- Position: on the outside of a gear housing, round a shaft that drives a slow spindle. Datum: the shaft's axis and the housing's face.
- It holds the outer part of a ball bearing, 20 × 42 × 12. The housing's own seat takes the first 5 mm, and 7 mm stand out.
- It also covers the turning shaft as far as a gearbox, whose hub starts 51 mm from the face and must not be touched.
- The housing has four M6 threads on a 64 mm circle, at 45° to the vertical.
- Radial load on the bearing: about 2 kN at peak torque, at up to 18 rpm.
- Room: a bracket passes 56 mm from the axis on one side.
- Clean grease inside, workshop dust outside. 30 a year.

One turned piece can be both bearing seat and shaft cover. Aluminium 6061-T6 is strong enough: if this seat took the full 2 kN, the pressure would be 2000 / (42 × 7) = 7 MPa.

The seat is 42 mm across and 7 mm deep, so with the housing's 5 mm it encloses the bearing's full width. The bearing itself centres the neck, and no separate spigot is needed. The seat lies wholly within the 10 mm flange, where 19 mm of metal surrounds it. Flange and seat are turned in one chucking to keep them square.

Behind the seat the bore drops to 36 mm. That leaves a shoulder for the outer ring and clears the inner one.

The flange is 80 mm across for the screw circle, well inside the bracket. The tube is 46 mm across with a 5 mm wall, and its length of 49 mm stops 2 mm short of the gearbox hub. That gap lets dust in as far as the bearing, and an open bearing would pass it on into the clean grease. The designer who lists the bearing is therefore asked to order it as 6004-2RS, with a rubber seal on each side. It measures the same 20 × 42 × 12, so the neck needs no seal of its own and its seat stays as it is.

The model, in build123d:

```python
"""Spindle neck."""

import math
from typing import NamedTuple
from build123d import *

NZ = (0, 0, -1)
CLEAR = {3: 3.4, 4: 4.5, 5: 5.5, 6: 6.6, 8: 9, 10: 11, 12: 13.5}  # ISO 273 medium
SINK = {3: 6.5, 4: 8, 5: 10, 6: 11, 8: 14}  # counterbores for the heads of ISO 4762 cap screws


class Holes(NamedTuple):
    """Like holes: their mouths, the way they run, and their depth at full diameter."""

    d: float
    at: list
    depth: float
    way: tuple = NZ
    blind: bool = False
    thread: float = 0  # length of the thread; d is then its major diameter
    pitch: float = 0
    sink: tuple = ()  # counterbore: diameter, depth
    reamed: bool = False

    @property
    def core(self):
        return round(self.d - self.pitch, 1) if self.thread else self.d

    @property
    def counterdrilled(self):
        """The sink only clears the tap, and ends in a drill's cone."""
        return bool(self.sink) and self.sink[0] < 1.2 * self.d


def clear(m, at, depth, way=NZ, sunk=0):
    return Holes(CLEAR[m], at, depth, way, sink=(SINK[m], sunk) if sunk else ())


def polar(r, angle):
    return r * math.cos(math.radians(angle)), r * math.sin(math.radians(angle))


def circle_of(pcd, count, z, first=0):
    return [(*polar(pcd / 2, first + 360 * k / count), z) for k in range(count)]


def stepped(start, *lands, edge=0.5, bore=False):
    """A turned contour as (diameter, z) from lands (diameter, z where it ends); its outside corners are chamfered."""
    way, points = (-1 if bore else 1), []
    for k, (d, end) in enumerate(lands):
        before = way * (d - lands[k - 1][0]) if k else math.inf
        after = way * (d - lands[k + 1][0]) if k + 1 < len(lands) else math.inf
        points += [(d - 2 * way * edge, start), (d, start + edge)] if edge and before > 2 * edge else [(d, start)]
        points += [(d, end - edge), (d - 2 * way * edge, end)] if edge and after > 2 * edge else [(d, end)]
        start = end
    return points


BEARING_OD = 42  # 6004-2RS, whose own seals keep out the dust
BEARING_PASS = 36
NECK_SEAT = 7
NECK_D, NECK_FLANGE, NECK_FLANGE_T, NECK_PCD = 46, 80, 10, 64
SPINDLE_NECK_L = 49
NECK_HOLES = [clear(6, circle_of(NECK_PCD, 4, NECK_FLANGE_T, 45), NECK_FLANGE_T)]


def neck_contours(length, gap=0):
    return stepped(0, (NECK_FLANGE, NECK_FLANGE_T), (NECK_D, length - gap)), stepped(0, (BEARING_OD, NECK_SEAT - gap), (BEARING_PASS, length - gap), bore=True)


CUT = Mode.SUBTRACT


def drill(table):
    """Cuts the holes of a table: core, thread at its major diameter, drill point and counterbore."""
    for holes in table:
        point = holes.core / 2 / math.tan(math.radians(59)) * holes.blind
        lands = [land for land in (holes.sink, (holes.d, holes.thread) if holes.thread else ()) if land]
        if not lands or lands[-1][1] < holes.depth:
            lands.append((holes.core, holes.depth))
        contour = [(0, 0), *stepped(0, *lands, edge=0), (0, holes.depth + point)]
        if holes.counterdrilled:
            contour[3] = (holes.d, holes.sink[1] + (holes.sink[0] - holes.d) / 2 / math.tan(math.radians(59)))
        cutter = Solid.revolve(Face(Wire.make_polygon([(d / 2, 0, z) for d, z in contour])), 360, Axis.Z)
        add([Plane(mouth, z_dir=holes.way) * cutter for mouth in holes.at], mode=CUT)


def half_section(outer, bore=None):
    """The sketch that a turned piece is revolved from."""
    inner = bore or [(0, outer[0][1]), (0, outer[-1][1])]
    with BuildSketch(Plane.XZ) as section:
        Polygon(*[(d / 2, z) for d, z in outer + inner[::-1]], align=None)
    return section.sketch


def turned(outer, bore=None, holes=()):
    with BuildPart() as piece:
        revolve(half_section(outer, bore), Axis.Z)
        drill(holes)
    return piece.part


result = turned(*neck_contours(SPINDLE_NECK_L), NECK_HOLES)
```
